Each of two motors in a sealed plastic box drives a shaft through the wall, and has no air flow to cool it. Design what holds the motor and leads its heat away.

- Datum: the shaft's axis at the wall's inside face.
- The wall has an 8 H8 bore, free for 1.9 mm before a seal. A 3 mm shaft with a 2.3 mm end passes through.
- Motor: face 25 mm from the wall, 27.7 mm across, with a 10 mm boss and two M2.5 threads 16 mm apart.
- A coupling, 9 mm across, lies from 4 to 22 mm off the wall. Its set screws are reached from above.
- An M10 bolt, cooled by the pool outside, comes through the wall and 13 mm beyond it, 22 mm from the axis, 35 degrees inboard of straight down. The two sides are opposite hands.
- Heat: 9.4 W at worst. Torque: 0.03 N m peak.
- 120 a year.

Heat decides the material: 9.4 W has to cross from the motor's face to the bolt, so the mount is milled from 6061 aluminium.

The leg is solid between its two ends and is threaded M10 right through, so the bolt clamps the mount to the wall and takes heat over all 13 mm that it reaches in. A 2.5 mm cheek lies against the motor's face, with a 10.05 mm bore for its boss. Above the leg the block is cut away between the cheeks. The coupling has 3.5 mm of air below it, and its screws are open from above.

A pilot of 7.97 mm, 1.8 mm long, centres the mount in the wall's own bore, so motor and shaft share one centre. It stops 0.1 mm short of the seal. The shape is symmetrical about the leg, so the same part turned 35 degrees either way serves both sides.

CAD program (build123d, mm):

```python
"""Motor mount. Origin: on the shaft's axis, at the inside of the wall. z points to the motor, and the leg to -y."""

import math
from build123d import *

BOX_W = 140
BOX_L = 200
BOX_WALL = 4
BOX_Y = 300
ROOM = (BOX_W - 2 * BOX_WALL, BOX_L - 2 * BOX_WALL)
ROOM_AFT = BOX_Y - ROOM[1] / 2
SEAL_D = 8
MOTOR_Y = 229
MOTOR_HOLES = 8
MOTOR_BOSS = 10
MOUNT_L, MOUNT_CHEEKS, MOUNT_R, MOUNT_FLOOR = MOTOR_Y - ROOM_AFT, (3, 2.5), (5.5, 13, 8), 8  # cheeks: wall, motor; radii: at the wall, at the motor, of the leg
MOUNT_LEG = 22
MOUNT_PILOT = (SEAL_D - 0.03, 1.8, 0.4)
MOUNT_WAY = 4.5
BOLT_D = 10
HANG = (Align.CENTER, Align.CENTER, Align.MAX)
Y = Vector(0, 1, 0)
Z = Vector(0, 0, 1)
MOUNT_BORE, MOUNT_SCREW = MOTOR_BOSS + 0.05, 2.8


def mount_outline(r):
    """Round the shaft's axis at radius r, and round the leg."""
    sine = (r - MOUNT_R[2]) / MOUNT_LEG
    way = Vector(math.sqrt(1 - sine ** 2), -sine)
    high, low = way * r, way * MOUNT_R[2] - Y * MOUNT_LEG
    with BuildSketch() as outline:
        with BuildLine():
            ThreePointArc(high, (0, r), (-high.X, high.Y))
            Line((-high.X, high.Y), (-low.X, low.Y))
            ThreePointArc((-low.X, low.Y), (0, -MOUNT_LEG - MOUNT_R[2]), low)
            Line(low, high)
        make_face()
    return outline.sketch


(aft, fore), (pilot, long, lead) = MOUNT_CHEEKS, MOUNT_PILOT
with BuildPart() as mount:
    extrude(mount_outline(MOUNT_R[0]), MOUNT_L - fore, dir=Z)
    with Locations((0, -MOUNT_FLOOR, aft)):  # room for the coupling
        Box(2 * MOUNT_R[1], 2 * MOUNT_FLOOR, MOUNT_L, align=(Align.CENTER, Align.MIN, Align.MIN), mode=Mode.SUBTRACT)
    extrude(Pos(0, 0, MOUNT_L) * mount_outline(MOUNT_R[1]), fore, dir=-Z)
    Cylinder(pilot / 2, long, align=HANG)
    chamfer(mount.edges().group_by(Axis.Z)[0], lead)
    Hole(MOUNT_WAY / 2)
    with Locations((0, 0, MOUNT_L)):
        Hole(MOUNT_BORE / 2, fore)
        with Locations((-MOTOR_HOLES, 0), (MOTOR_HOLES, 0)):
            Hole(MOUNT_SCREW / 2, fore)
        with Locations((0, -MOUNT_LEG)):
            Hole(BOLT_D / 2)  # M10

result = mount.part
```
